A polycarbonate pane must not lie bare on its steel frame: it would rattle and crack. Design the layer between them for the two front windows of a driverless carrier, 60 pieces a year.

All sizes are centred on the window. The pane is 310 x 222 mm, with four 10.8 mm holes on 285 x 197. The frame's opening is 287.6 x 199.6 with R30 corners. M6 screws pass through steel sleeves of 10 mm outside, which stand on the frame and hold the pane's back 1.24 mm off it.

The bay behind the window is open to the floor, so this need not be watertight. Expect dust, vibration and hall temperatures, and nothing that harms polycarbonate.

The sleeves fix the gap at 1.24 mm, so the screws can't crush anything softer. A 1.5 mm sheet is then squeezed by 0.26 mm, about 17 %. That is enough to stop rattling. The pane is held only at its corners and bends more easily than the rubber yields, so between the screws it bows out until the rubber there is nearly slack. That is about 0.26 mm at most, and does the pane no harm.

I use EPDM sheet, which keeps its spring and is kind to polycarbonate. A laser cuts it to shape, so there is no die to pay for at this volume.

The outside follows the pane at 310 x 222. The opening is 288 x 200 with R30 corners, so no rubber shows past the frame. That leaves a band 11 mm wide. In the corners the large radius leaves about 5 mm of rubber inside each screw hole. The holes are 10.8 mm, as in the pane, and pass over the sleeves.

The model, in CadQuery:

```python
"""Window gasket. A cushion for the pane: the wheel bay behind it is open to the floor."""

import cadquery as cq

SIDES = (-1, 1)  # either side of the middle; x runs along the window's width
WINDOW = (310, 222)
WINDOW_SCREWS = (285, 197)
GAP = 3
PANE_HOLE = 10.8
GASKET_T = 1.5


def corners(size, at=(0, 0)):
    return [(at[0] + i * size[0] / 2, at[1] + j * size[1] / 2) for i in SIDES for j in SIDES]


def grown(size, by):
    return size[0] + 2 * by, size[1] + 2 * by


size = WINDOW
t = GASKET_T
border = 11
radius = 30
screws = WINDOW_SCREWS
d = PANE_HOLE

opening = (
    cq.Workplane("XY")
    .box(*grown(size, -border), t, centered=(True, True, False))
    .edges("|Z")
    .fillet(radius)
)

plate = (
    cq.Workplane("XY")
    .box(*size, t, centered=(True, True, False))
    .edges("|Z")
    .fillet(2 * GAP)
    .faces(">Z")
    .workplane(origin=(0, 0, t))
    .pushPoints(corners(screws))
    .hole(d)
    .cut(opening)
)

result = plate
```
